This piece closes the rear of a stepper motor, holds the rear bearing and carries an encoder. Zero is the stator's rear face; distances run rearwards.

- Stator: bore 35 H6, outline 56 mm square, corner notch walls 18.8 mm from the axis. Air gap 0.1 mm.
- Bearing 22 × 7 mm, from 1 to 8 mm, sliding; behind it a washer working at 0.8 mm and a 0.5 mm shim.
- Four M3 tie screws at (-16, 23.7) and each quarter turn, tips at 8.5 mm, 1,500 N each.
- Encoder: seat at 12 mm, centring collar 10.85 mm across and 1 mm long, M3 screws at x = ±23.01 reaching in to 7.5 mm.
- Windings and leads: up to 8.6 mm, but only 6.3 mm near those two screws.
- Grommet in the top wall: neck 7 mm wide, centred at 4.9 mm, entering from the stator side, for walls up to 3.1 mm.

Bearing load is 40 N across, 78 N rearwards. Make 20,000 a year.

Like any bearing carrier over a 0.1 mm air gap, it has to centre itself on the stator's bore. Eight rib ends turned to 34.99 mm do that, and the bearing pocket is cut in the same chucking.

Die-cast A380 suits the volume and gives the 9 mm deep hollow, the notched outline and the grommet's drafted slot in one shot. The slot is open towards the stator, so the die needs no slide for it and the grommet slips in.

The pocket floor lies at 9.3 mm: 8 for the bearing, 0.8 for the washer, 0.5 for the shim. That leaves 2.7 mm of end wall under the shim. Its 11 mm hole takes the encoder's collar.

The tie screws enter cored leads 3 mm deep and then have 5.5 mm of thread, nearly twice their diameter. All six threads go right through, so no screw can bottom. Two low bosses lengthen the encoder's threads to 5 mm and stop at 7 mm, clear of the leads.

CAD program (FreeCAD, mm):

```python
"""Rear bell. All six threads go right through, so that no screw can run out of thread."""

import FreeCAD as App
import Part
from FreeCAD import Vector
from math import cos, hypot, radians, sin, sqrt, tan

FLANGE = 56.4
FRONT_L, REAR_L = 9, 12
SHEET, STATOR_SHEETS = 0.5, 66
STACK_L = STATOR_SHEETS * SHEET
REAR_Z = FRONT_L + STACK_L
MID_Z = FRONT_L + STACK_L / 2
SQUARE, NOTCH, NOTCH_R = 56, 18.8, 2.2
TIE_AT = (-16, 23.7)
TIE_D = 3
TIE_HOLE_D = 3.4
OUTER_DRAFT, INNER_DRAFT, CAST_R, STOCK = 1.3, 3, 0.6, 0.4
ROOM = 25.3
ROOM_R = 3
REAR_ROOM_H = 9
BOSS_D, RIB_W, REGISTER_H, REGISTER_FOOT = 27.6, 3, 1.3, 0.5
TIE_LEAD_H, REAR_HOLE_D = 3, 11
LEAD_IN = 0.3
BEARING_D = 22
BEARING_W = 7
POCKET_D, POCKET_R, POCKET_RELIEF_D, POCKET_RELIEF_H = BEARING_D + 0.01, 0.2, 16, 0.4
FRONT_BEARING_Z = 1
REAR_BEARING_Z = 2 * MID_Z - FRONT_BEARING_Z - BEARING_W
WASHER_GAP = 0.8
SHIM_T = 0.5
REAR_FLOOR_Z = REAR_BEARING_Z + BEARING_W + WASHER_GAP + SHIM_T
BORE = 35
POLES = 8
REGISTER_D = BORE - 0.01
GROMMET_Z = 4.9
NECK_W = 7
EAR_PITCH = 46.02
EAR_BOSS_D, EAR_BOSS_H = 5.6, 2


def turned(points, angle):
    """Points (x, y) or (x, y, corner radius), turned about the axis."""
    c, s = cos(radians(angle)), sin(radians(angle))
    return [(x * c - y * s, x * s + y * c, *rest) for x, y, *rest in points]


def all_round(points, count):
    return [p for k in range(count) for p in turned(points, k * 360 / count)]


def outline(points, place):
    """A closed wire through points (x, y) or (x, y, corner radius)."""
    flat = [Vector(p[0], p[1], 0) for p in points]
    corners = []
    for i, p in enumerate(flat):
        if len(points[i]) < 3:
            corners.append([place.multVec(p)])
            continue
        radius = points[i][2]
        back = (flat[i - 1] - p).normalize()
        ahead = (flat[(i + 1) % len(flat)] - p).normalize()
        half = back.getAngle(ahead) / 2
        reach = radius / tan(half)
        middle = p + (back + ahead).normalize() * (radius / sin(half) - radius)
        corners.append([place.multVec(v) for v in (p + back * reach, middle, p + ahead * reach)])
    edges = []
    for corner, following in zip(corners, corners[1:] + corners[:1]):
        if len(corner) == 3:
            edges.append(Part.Arc(*corner).toShape())
        edges.append(Part.LineSegment(corner[-1], following[0]).toShape())
    return Part.Wire(edges)


def revolved(points):
    """A half section (radius, z), revolved about the axis."""
    upright = App.Placement(Vector(0, 0, 0), App.Rotation(Vector(1, 0, 0), 90))
    return Part.Face(outline(points, upright)).revolve(Vector(0, 0, 0), Vector(0, 0, 1), 360)


def level(z):
    return App.Placement(Vector(0, 0, z), App.Rotation())


def lean(height, angle):
    return height * tan(radians(angle))


def edges_at(shape, z):
    """The edges that lie at height z."""
    return [e for e in shape.Edges if all(abs(v.Z - z) < 1e-4 for v in e.Vertexes)]


def octagon(apothem, *radius):
    return all_round([(lean(apothem, 180 / POLES), apothem, *radius)], POLES)


def notched_square(grow=0):
    """The body's outline, with room at each corner for the mounting screws."""
    side, notch = SQUARE / 2 + grow, NOTCH + grow
    corner = [(side, notch, NOTCH_R + grow), (notch, notch, NOTCH_R - grow), (notch, side, NOTCH_R + grow)]
    return all_round(corner, 4)


def star(z, grow=0):
    """The outline of the bearing boss and its eight ribs."""
    boss, side = BOSS_D / 2 + grow, RIB_W / 2 + grow
    end, end_r = (REGISTER_D + 2 * STOCK + 0.2) / 2 + grow, 0.5 + grow
    root_r = CAST_R + 0.5 - grow
    # centre of the fillet between rib and boss
    root_y = side + root_r
    root_x = sqrt((boss + root_r) ** 2 - root_y ** 2)
    ux, uy = -root_x / (boss + root_r), -root_y / (boss + root_r)
    size = hypot(ux, uy - 1)
    bevel = end_r * (1 - cos(radians(45)))
    upper = [
        (end, side - end_r), (end - bevel, side - bevel), (end - end_r, side),
        (root_x, side), (root_x + root_r * ux / size, root_y + root_r * (uy - 1) / size), (root_x + root_r * ux, root_y + root_r * uy),
    ]
    lower = [(x, -y) for x, y in reversed(upper)]
    between = turned([(boss, 0)], 180 / POLES)
    points = [Vector(x, y, z) for x, y in all_round(lower + upper + between, POLES)]
    points.append(points[0])
    edges = []
    for i in range(0, len(points) - 1, 13):
        p = points[i:i + 14]
        edges += [
            Part.Arc(p[0], p[1], p[2]).toShape(),
            Part.LineSegment(p[2], p[3]).toShape(),
            Part.Arc(p[3], p[4], p[5]).toShape(),
            Part.LineSegment(p[5], p[6]).toShape(),
            Part.Arc(p[6], p[7], p[8]).toShape(),
            Part.LineSegment(p[8], p[9]).toShape(),
            Part.Arc(p[9], p[10], p[11]).toShape(),
            Part.Arc(p[11], p[12], p[13]).toShape(),
        ]
    return Part.Wire(edges)


def bell_room(floor):
    """A bell's hollow round the end turns, with the bearing boss and its eight ribs standing in it."""
    mouth, tip = -STOCK, -REGISTER_H - STOCK
    boss = Part.makeLoft([star(tip), star(floor, lean(floor - tip, 2))], True, True)
    room = Part.makeLoft([outline(octagon(ROOM - lean(z, INNER_DRAFT), ROOM_R), level(z)) for z in (floor, mouth)], True, True)
    room = room.cut(boss)
    room = room.makeFillet(CAST_R, edges_at(room, floor))
    return boss, room


def bell_seats(floor, hole_d):
    """What one chucking cuts from a bell: the face on the stack, the register in its bore, the bearing pocket and the shaft's hole."""
    tip, foot, far, back = -REGISTER_H, REGISTER_FOOT, -3, floor + 5
    register, pocket, relief = REGISTER_D / 2, POCKET_D / 2, floor + POCKET_RELIEF_H
    return revolved([
        (0, back), (hole_d / 2, back), (hole_d / 2, relief), (POCKET_RELIEF_D / 2 - POCKET_RELIEF_H, relief), (POCKET_RELIEF_D / 2, floor),
        (pocket, floor, POCKET_R), (pocket, tip + LEAD_IN), (pocket + LEAD_IN, tip), (register - LEAD_IN, tip), (register, tip + LEAD_IN),
        (register, foot, 0.4), (register + 2, foot), (register + 2, 0), (FLANGE, 0), (FLANGE, far), (0, far),
    ])


def rear_casting():
    """The rear bell as it leaves the die; z = 0 lies on the stack."""
    floor = REAR_FLOOR_Z - REAR_Z
    boss, room = bell_room(REAR_ROOM_H)
    bell = Part.makeLoft([outline(notched_square(-lean(z, OUTER_DRAFT)), level(z)) for z in (-STOCK, REAR_L)], True, True)
    bell = bell.makeFillet(0.5, edges_at(bell, REAR_L))
    bell = bell.fuse(boss).cut(room)
    for x in (-EAR_PITCH / 2, EAR_PITCH / 2):
        bell = bell.fuse(Part.makeCone(EAR_BOSS_D / 2, EAR_BOSS_D / 2 + 0.2, EAR_BOSS_H, Vector(x, 0, REAR_ROOM_H - EAR_BOSS_H)))
    bell = bell.removeSplitter()
    pocket, tip = POCKET_D / 2 - STOCK, -STOCK - REGISTER_H
    bell = bell.cut(revolved([(0, floor - STOCK), (pocket - 0.4, floor - STOCK, 0.8), (pocket, tip), (0, tip)]))
    bell = bell.cut(grommet_notch().extrude(Vector(0, -6, 0)))
    for lead in tie_leads():
        bell = bell.cut(lead)
    return bell


def tie_leads():
    """Cored holes that lead the tie screws to their threads."""
    return [
        Part.makeCone(TIE_HOLE_D / 2 + 0.2, TIE_HOLE_D / 2, TIE_LEAD_H + STOCK, Vector(x, y, -STOCK))
        for x, y in all_round([TIE_AT], 4)
    ]


def grommet_notch():
    """The drafted U in the rear bell's top wall, seen from above."""
    half, end = NECK_W / 2, GROMMET_Z + NECK_W / 2
    mouth = half + lean(end + STOCK, INNER_DRAFT)
    wall = App.Placement(Vector(0, SQUARE / 2 + 1, 0), App.Rotation(Vector(1, 0, 0), -90))
    return Part.Face(outline([(-mouth, STOCK), (mouth, STOCK), (half, -end, half - 0.1), (-half, -end, half - 0.1)], wall))


bell = rear_casting().cut(bell_seats(REAR_FLOOR_Z - REAR_Z, REAR_HOLE_D))
for x, y in all_round([TIE_AT], 4) + all_round([(EAR_PITCH / 2, 0)], 2):
    bell = bell.cut(Part.makeCylinder(TIE_D / 2, REAR_L + 10, Vector(x, y, -5)))

result = bell.removeSplitter()
Part.show(result)
```
